Design the platform that holds the battery on top of a quadcopter.

It rests on eight posts, 6 mm across and tapped M3. From the machine's centre they stand at (±42.1, ±27.9) and (±27.9, ±42.1) mm. The battery weighs 400 g, is up to 45 mm wide, and may lie lengthways or crossways. A strap up to 30 mm wide holds it. In a hard landing it presses down with 12 N.

The propellers turn at about this height. On each diagonal their discs come within 72 mm of the centre, and the arms flex, so leave a generous gap.

It is used outdoors, and we make 1,000 a year.

A strap needs slots on both sides of the pack, and the pack may lie either way, so the pattern repeats every 90 degrees. Each side has two slots of 34 by 8 mm, centred 22 and 38.5 mm out, for narrow and wide packs. Their 2 mm corner radii avoid sharp notches.

The deck is 96 mm square, which covers the posts. Left square, its corners would reach 68 mm along the diagonals, only 4 mm from the propellers. Cutting 12 mm off each brings that to 59 mm and opens the gap to about 13 mm.

I rout it from 1.5 mm phenolic laminate. Across the middle, the slots and the 19 mm centre hole leave 45 mm of width. With 12 N there over an 84 mm span, the stress is 252 / 16.9 = 15 MPa, against roughly 100 at break. Four narrow slots lie on the diagonals. The post holes are 3.2 mm.

CAD program (CadQuery, mm):

```python
"""Deck. Takes the battery, strapped either way through its slots."""

import math

import cadquery as cq

M3_HOLE = 3.2
ARM_ANGLE = 45
POST_U = 49.5
BOLT_V = 10
CORNER_R = 1
SHEET_T = 1.5
DECK_W, DECK_CUT, DECK_HOLE = 96, 12, 19
STRAP_L, STRAP_W, STRAP_R, STRAP_AT = 34, 8, 2, (22, 38.5)
DECK_SLOT_U, DECK_SLOT_L, DECK_SLOT_W = 45, 20, 4
QUARTERS = [(1, -1), (1, 1), (-1, 1), (-1, -1)]  # front right, rear right, rear left, front left


def on_arms(u, v):
    """Where a point of the arm lies in the frame, for each of the four arms."""
    angle = math.radians(ARM_ANGLE)
    x = u * math.cos(angle) + v * math.sin(angle)
    y = u * math.sin(angle) - v * math.cos(angle)
    return [(sx * x, sy * y) for sx, sy in QUARTERS]


POST_HOLES = on_arms(POST_U, BOLT_V) + on_arms(POST_U, -BOLT_V)


def octagon(width, cut):
    """A square plate with its corners cut off."""
    return (
        cq.Workplane("XY")
        .rect(width, width)
        .extrude(SHEET_T)
        .edges("|Z")
        .chamfer(cut)
        .edges("|Z")
        .fillet(CORNER_R)
    )


deck = octagon(DECK_W, DECK_CUT)

strap_slot = (
    cq.Workplane("XY")
    .rect(STRAP_W, STRAP_L)
    .extrude(SHEET_T)
    .edges("|Z")
    .fillet(STRAP_R)
    .val()
)
for radius in STRAP_AT:
    deck = deck.cut(
        cq.Workplane("XY")
        .polarArray(radius, 0, 360, 4)
        .eachpoint(lambda loc: strap_slot.moved(loc))
    )

deck = deck.cut(
    cq.Workplane("XY")
    .polarArray(DECK_SLOT_U, ARM_ANGLE, 360, 4)
    .slot2D(DECK_SLOT_L, DECK_SLOT_W)
    .extrude(SHEET_T)
)
deck = deck.cut(cq.Workplane("XY").circle(DECK_HOLE / 2).extrude(SHEET_T))
deck = deck.cut(
    cq.Workplane("XY").pushPoints(POST_HOLES).circle(M3_HOLE / 2).extrude(SHEET_T)
)

result = deck
```
